This part closes the belly of a small inspection drone and holds the sensors that look down. Datum: x = 0 on the centre plane, y rearward from the rotors' middle, z = 0 on the frame's flat underside.

The frame's tub is 17 mm from centre at y = −92, 24.6 at −85, 25.7 from −81 to −56, 26.8 from −30 to 20, 25.4 at 41.5, and 23.3 at 52.5. It has 1.4 mm pilot holes, 5.2 mm deep, at (±22.8, −76) and (±23.4, 27).

Heat-sink fins reach down to z = −7.4. A blower draws air from below through a 19 mm eye at (0, −55.5) and blows it rearward; it must leave at the tail. A foam strip, 36 × 10 × 1 mm, is glued across the cover's floor at y = −34.5 and keeps that air from returning under the fins. More air enters at the chin.

Sensors, all looking down: two cameras with 10.6 mm flanges and 6.5 mm barrels at (±12, 27), a rangefinder with a 6 × 8 mm snout at (0, 27), and two 5 mm lamps at (±5.5, 37). They are the only load in flight; set down folded, the 0.92 kg drone rests its rear on this cover. Dry outdoor use; 50,000 a year.

The cover carries little but has many openings, so it is one PC-ABS moulding with a 1.2 mm wall, parted at its rim. The floor's outside lies at z = −9.2 and its inside at −8.0, which leaves 0.6 mm under the fins.

Four bosses rise to the frame, and wells from below sink the screw heads, with 1.6 mm of plastic under each. A 6 mm tapping screw then bites 4.4 mm into the frame. Each camera sits from outside in a recess 1 mm deep, whose conical seat has a flat that centres and clocks it.

Seven slots, 1.7 mm wide at 3 mm pitch, fill a 21 mm circle under the blower. Seven more open the chin, and eleven let the air out on the rising tail. All run straight along the mould's pull, so they need no slides. Inside, the chines have a 1.5 mm radius and the bosses 0.5 mm at their roots. Two small feet take the folded drone: even all its 9 N on one of them, 3 mm from the chine, bends the 8 mm of floor over it to only 14 MPa, where PC-ABS yields at about 50. Shallow side panels complete the outside.

The part in CadQuery (millimetres):

```python
"""Bottom cover. The frame's flat underside, z = 0 in the brief, lies at z = 36 here."""

import math
import cadquery as cq

COVER_WALL = 1.2
DRAFT = 0.6
ROOT = 0.5
FOOT_Z = 24.3
BELLY_Z = 26.8
KEEL_Z = 36
CHIN_Y = -92
BULKHEAD_Y = -81
STERN_Y = 41.5
TAIL_Y = 52.5
BELLY_GATE = (26.8, -15)
DOWN_EYE = (12, 27)
RANGER_Y = 27
BELLY_LAMP = (5.5, 37)
EYE_PILOT, EYE_FLAT, EYE_HOLE = 4.85, 4.25, 8.2  # a camera's conical pilot, the flat that clocks it, and the hole behind its seat
VENTS, VENT_PITCH, BODY_FOOT, PANELS = 11, 3.0, (17, 35), [(-28, 18), (-54, -34)]
BOTTOM_SCREWS = [(22.8, -76), (23.4, 27)]
SCREW_BOSS, EYE_BOSS = 6, 13
CLEAR = 1.9
BLOWER_Y = -55.5
GRILLE_R = 10.5
SIDES = (1, -1)
DOWN_EYE_Z = BELLY_Z + 1.0


def tan(degrees):
    return math.tan(math.radians(degrees))


def pairs(points):
    """Each place on the left, and its twin on the right."""
    return [(s * x, y) for x, y in points for s in SIDES]


def both(half):
    """A symmetric outline from the corners of its left half."""
    return [*half, *((-x, *rest) for x, *rest in reversed(half) if x)]


def box(x0, x1, y0, y1, r=0):
    return [(x0, y0, r), (x1, y0, r), (x1, y1, r), (x0, y1, r)]


def outline(corners, z, inset=0.0):
    """A closed line at height z through corners (x, y, radius), set in by inset."""
    points = [cq.Vector(c[0], c[1]) for c in corners]
    hand = math.copysign(1, sum(a.cross(b).z for a, b in zip(points, points[1:] + points[:1])))
    marks = []
    for k, (p, corner) in enumerate(zip(points, corners)):
        a, b = (p - points[k - 1]).normalized(), (points[(k + 1) % len(points)] - p).normalized()
        bend, left = math.atan2(a.cross(b).z, a.dot(b)), cq.Vector(-a.y - b.y, a.x + b.x).normalized()
        p, way = p + left * (hand * inset / math.cos(bend / 2)), math.copysign(1, bend)
        if corner[2]:
            r = max(corner[2] - inset * hand * way, 0.25)
            reach = r * math.tan(abs(bend) / 2)
            marks.append((p - a * reach, p + left * (way * r * (1 / math.cos(bend / 2) - 1)), p + b * reach))
        else:
            marks.append((p,))
    line = cq.Workplane("XY", origin=(0, 0, z)).moveTo(marks[0][0].x, marks[0][0].y)
    for here, there in zip(marks, marks[1:] + marks[:1]):
        if len(here) > 1:
            line = line.threePointArc(here[1], here[2])
        line = line.lineTo(there[0].x, there[0].y)
    return line.close().val()


def ruled(*sections):
    return cq.Solid.makeLoft(list(sections), True)


def prism(corners, z0, z1, draft=DRAFT):
    """An outline carried from z0 to z1, narrowing by the draft."""
    return ruled(outline(corners, z0), outline(corners, z1, abs(z1 - z0) * tan(draft)))


def post(d, z0, z1, draft=0.0, x=0, y=0):
    """A round boss or hole, d across at z0, narrowing toward z1 by the draft."""
    high, start, way = abs(z1 - z0), cq.Vector(x, y, z0), cq.Vector(0, 0, z1 - z0)
    if draft:
        return cq.Solid.makeCone(d / 2, d / 2 - high * tan(draft), high, start, way)
    return cq.Solid.makeCylinder(d / 2, high, start, way)


def twin(solid):
    return [solid, solid.mirror("YZ")]


def group(solids):
    return cq.Workplane("XY").add(list(solids))


def gate_flats(gate, z0, z1):
    return twin(cq.Solid.makeBox(0.8, 8.4, z1 - z0, cq.Vector(gate[0] - 0.8, gate[1] - 4.2, z0)))


def eye_pilot(play=0.0):
    """The cone with a flat that centres and clocks a downward camera; with play, its seat."""
    deep, r, flat = 0.8 + play, EYE_PILOT + play, EYE_FLAT + play
    cone = post(2 * (r + play), DOWN_EYE_Z - play, DOWN_EYE_Z + deep, 45, *DOWN_EYE)
    wedge = (
        cq.Workplane("XZ", origin=(*DOWN_EYE, DOWN_EYE_Z))
        .polyline([(flat + 1, -1), (7, -1), (7, 2), (flat - 2, 2)])
        .close()
        .extrude(6, both=True)
    )
    return cq.Workplane(obj=cone).cut(wedge).val()


def belly(inset=0.0):
    """The bottom cover's skin, or the room in it."""
    rim = [(17, CHIN_Y, 6), (25.7, BULKHEAD_Y - 3, 6), (25.7, -56, 60), (26.8, -30, 60), (26.8, 20, 60), (25.4, STERN_Y, 20), (23.3, TAIL_Y, 2)]
    waist = [(x - 0.3, y + {CHIN_Y: 1, TAIL_Y: -1.6}.get(y, 0), r) for x, y, r in rim]
    sole = [(14.5, CHIN_Y + 5, 5), (20, BULKHEAD_Y, 6), (20.2, -56, 60), (21.2, -30, 60), (21.2, 18, 60), (19.8, 35, 20), (17.6, 43.5, 2)]
    return ruled(
        outline(both(sole), BELLY_Z + inset, inset * 0.45),
        outline(both(waist), 32.6 + inset * 0.45, inset),
        outline(both(rim), KEEL_Z + inset * 0.2, inset),
    )


def belly_recesses():
    """Screw wells, and seats of the downward cameras."""
    pair = [post(3.7, KEEL_Z - 1.6, BELLY_Z - 1, -1, x, y) for x, y in BOTTOM_SCREWS]
    pair += [post(10.9, DOWN_EYE_Z, BELLY_Z - 1, 0, *DOWN_EYE), eye_pilot(0.05)]
    return [r for one in pair for r in twin(one)]


def belly_vents():
    """Outlets on the rising tail, and inlets in the chin and under the blower's eye."""
    slots = [(k - VENTS // 2) * VENT_PITCH for k in range(VENTS)]
    outlets = [prism(box(x - 0.85, x + 0.85, 42.6, 51.4), BELLY_Z - 1, KEEL_Z - 2, 1) for x in slots]
    inlets = [prism(box(x - 0.8, x + 0.8, CHIN_Y + 2.4, CHIN_Y + 5), BELLY_Z - 1, KEEL_Z - 3, 1) for x in slots[2:-2]]
    chords = [(x, math.sqrt(GRILLE_R ** 2 - x ** 2)) for x in slots if abs(x) < GRILLE_R]
    inlets += [prism(box(x - 0.85, x + 0.85, BLOWER_Y - half, BLOWER_Y + half, 0.7), BELLY_Z - 1, BELLY_Z + 2, 1) for x, half in chords]
    return outlets + inlets


def at_root(edge):
    """Whether an edge runs where a boss meets the floor or wall of the room."""
    p = edge.positionAt(0.5)

    def on_boss(places, r):
        return any(abs(math.hypot(p.x - x, p.y - y) - r) < 0.01 for x, y in pairs(places))

    on_screw = p.z < KEEL_Z and on_boss(BOTTOM_SCREWS, SCREW_BOSS / 2 - (p.z - BELLY_Z) * tan(DRAFT))
    on_eye = abs(p.z - BELLY_Z - COVER_WALL) < 0.01 and on_boss([DOWN_EYE], EYE_BOSS / 2)
    return on_screw or on_eye


# The room inside, less the bosses that stand in it
bosses = [b for x, y in BOTTOM_SCREWS for b in twin(post(SCREW_BOSS, BELLY_Z, KEEL_Z + 1, DRAFT, x, y))]
bosses += twin(post(EYE_BOSS, BELLY_Z + 0.5, DOWN_EYE_Z + 1.1, 0, *DOWN_EYE))
room = (
    cq.Workplane(obj=belly(COVER_WALL))
    .edges()
    .filter(lambda e: e.BoundingBox().zlen < 0.1 and e.Center().z < KEEL_Z)
    .fillet(1.5)
)
room = room.cut(group(bosses)).edges().filter(at_root).fillet(ROOT)

cover = cq.Workplane(obj=belly()).union(group(gate_flats(BELLY_GATE, KEEL_Z - 1, KEEL_Z))).cut(room)

# Feet
x, y = BODY_FOOT
cover = cover.union(group(twin(prism(box(x - 1.5, x + 1.5, y - 1, y + 7, 1), BELLY_Z + 0.4, FOOT_Z, 6))))

# Shallow side panels
panels = [
    cq.Workplane(obj=prism(box(21.9, 30, y0, y1, 1.2), BELLY_Z, 31.6, 1)).cut(belly(0.2)).val()
    for y0, y1 in PANELS
]
cover = cover.cut(group(h for panel in panels for h in twin(panel)))

cover = cover.cut(group(belly_recesses() + belly_vents()))

# Holes for screws, cameras, lamps and the ranger
holes = [post(CLEAR, BELLY_Z, KEEL_Z + 1, 0, x, y) for x, y in BOTTOM_SCREWS]
holes += [post(EYE_HOLE, BELLY_Z, DOWN_EYE_Z + 2, 0, *DOWN_EYE), post(5.1, BELLY_Z - 1, BELLY_Z + 2, 0, *BELLY_LAMP)]
ranger = prism(box(-3.1, 3.1, RANGER_Y - 4.1, RANGER_Y + 4.1, 1), BELLY_Z - 1, BELLY_Z + 2, 0)
cover = cover.cut(group([h for hole in holes for h in twin(hole)] + [ranger]))

result = cover
```
